A paper strip, 28 mm wide and 13 mm high, names the circuit on the front of a fuse switch; this part must hold it, protect it and leave it readable, and it is pressed in by thumb without tools. It sits in a recess of the switch's bottom cover, 36 x 14 mm and about 1 mm deep; from the recess's centre, two slots, each 1.8 mm wide and 4.3 mm high, lie 16.2 mm to either side and 3.5 mm down, and go through the remaining wall of 1.4 mm. The switch stands indoors at up to 40 °C, and 20,000 are made a year.

The strip has to be read through the holder, so it is clear polycarbonate, moulded in a polished tool. PC is also tough enough to be bent when it is snapped in.

The plate is 34 x 13 x 1.4 mm. Its back is relieved by 0.3 mm over the middle 28 mm, and the paper lies there between the plate and the recess's floor.

Two legs, 4 mm wide and 1.1 mm thick, stand at the plate's ends, outside the paper. Their barbs reach 17.6 mm from the centre and the slots end at 17.1 mm, so each barb holds by 0.5 mm. To let them in, the plate bows and the legs tilt inward, for which the slots leave 0.6 mm. The barbs' shoulders lie 1.5 mm behind the plate's back, just past the 1.4 mm wall, and sloped tips lead them in.

The part in CadQuery (millimetres):

```python
"""Marker holder, drawn upside down: y points down on the switch, and z forward from the middle of the plate's back."""

import cadquery as cq

SIDES = (-1, 1)
MARKER = (34, 13)
MARKER_LEG_Y = 3.5
MARKER_LEG_W = 4

holder = cq.Workplane("XY").box(MARKER[0], MARKER[1], 1.4, centered=(True, True, False))
holder = holder.cut(
    cq.Workplane("XY").box(MARKER[0] - 6, MARKER[1], 0.3, centered=(True, True, False))
)  # takes the paper strip

for s in SIDES:  # barbed legs; the plate bows to let them in
    leg = (
        cq.Workplane("XZ", origin=(0, MARKER_LEG_Y, 0))
        .polyline([
            (s * (MARKER[0] / 2 + x), z)
            for x, z in ((-1.1, 0), (0, 0), (0, -1.5), (0.6, -1.5), (0.6, -1.8), (-0.2, -3.2), (-1.1, -3.2))
        ])
        .close()
        .extrude(MARKER_LEG_W / 2, both=True)
    )
    holder = holder.union(leg)

result = holder
```
